Four folding arms on a drone are each locked open by a hand-turned sleeve; we need 1,600 a year. Opening takes no tool, and the sleeve stays on the arm.

Measure u along the arm from the end of the fixed tube.
- Fixed half: O-ring 47 x 2 in a 47 mm groove at u 3 to 6; M50 x 1.5 outside thread at u 6 to 16; then 48 mm diameter to the joint face at u 31.
- Moving half: 48 mm head to u 48, with a square shoulder down to a 45 mm collar.

The sleeve must draw that shoulder toward the thread. It goes on over the collar from the arm's outer end, and slides back past u 48 to free the fold.

The worst moment at the joint is 150 N × 378 mm = 57 N m. A hose runs below, with its near side 31 mm from the axis. Expect mud, spray and gloves.

The sleeve works as a union nut: a thread at one end, a lip behind the head's shoulder at the other. The lip has a 45.4 mm bore, so it slides along the 45 mm collar. It bears on a ring 0.8 mm wide at 23.6 mm radius: 57,000 / (π × 23.6²) = 33 N/mm, or about 41 MPa. Aluminium 6061-T6 carries that. Anodising resists wear from grit.

A 50.2 mm bore at the mouth squeezes the O-ring by 0.4 mm on each side. That keeps spray out of the thread and adds drag against loosening. The mouth, the bore behind the thread and the lip have lead-ins, so the sleeve doesn't catch.

Outside it is 56 mm, with a 58 mm ring at the mouth, which leaves 2 mm to the hose. Twelve flutes, 1.5 mm deep, give grip. The thinnest wall is 1.3 mm, at the thread relief; taken as a plain ring there, it sees about 21 MPa. The sleeve is turned from tube, then the flutes are milled.

CAD program (CadQuery, mm):

```python
"""Lock sleeve."""

import cadquery as cq

LOCK_THREAD = 50
KNUCKLE_D = 48
HEAD_END = 48
COLLAR_D = 45
SLEEVE_D = 56
SLEEVE_END = 51
FLUTES, FLUTE_D, FLUTE_DEEP, FLUTE_START = 12, 10, 1.5, 6

SLEEVE_OUTSIDE = [
    (SLEEVE_D / 2 - 2.5, SLEEVE_END),
    (SLEEVE_D / 2, SLEEVE_END - 6),
    (SLEEVE_D / 2, 4),
    (SLEEVE_D / 2 + 1, 3),
    (SLEEVE_D / 2 + 1, 1),
]
SLEEVE_INSIDE = [
    (LOCK_THREAD / 2 + 2.2, 1),
    (LOCK_THREAD / 2 + 0.1, 3.2),
    (LOCK_THREAD / 2 + 0.1, 7),
    (LOCK_THREAD / 2, 7.2),
    (LOCK_THREAD / 2, 18),
    (LOCK_THREAD / 2 + 0.2, 18),
    (LOCK_THREAD / 2 + 0.2, 22),
    (KNUCKLE_D / 2 + 0.2, 24),
    (KNUCKLE_D / 2 + 0.2, HEAD_END),
    (COLLAR_D / 2 + 0.7, HEAD_END),
    (COLLAR_D / 2 + 0.2, HEAD_END + 0.9),
    (COLLAR_D / 2 + 0.2, SLEEVE_END),
]  # each step has a lead-in
FLUTE_CIRCLE = SLEEVE_D + FLUTE_D - 2 * FLUTE_DEEP

sleeve = (
    cq.Workplane("XZ")
    .polyline(SLEEVE_OUTSIDE + SLEEVE_INSIDE)
    .close()
    .revolve(360, (0, 0, 0), (0, 1, 0))
)

flutes = (
    cq.Workplane("XY")
    .workplane(offset=FLUTE_START)
    .polarArray(FLUTE_CIRCLE / 2, 45, 360, FLUTES)
    .circle(FLUTE_D / 2)
    .extrude(SLEEVE_END)
)

result = sleeve.cut(flutes)
```
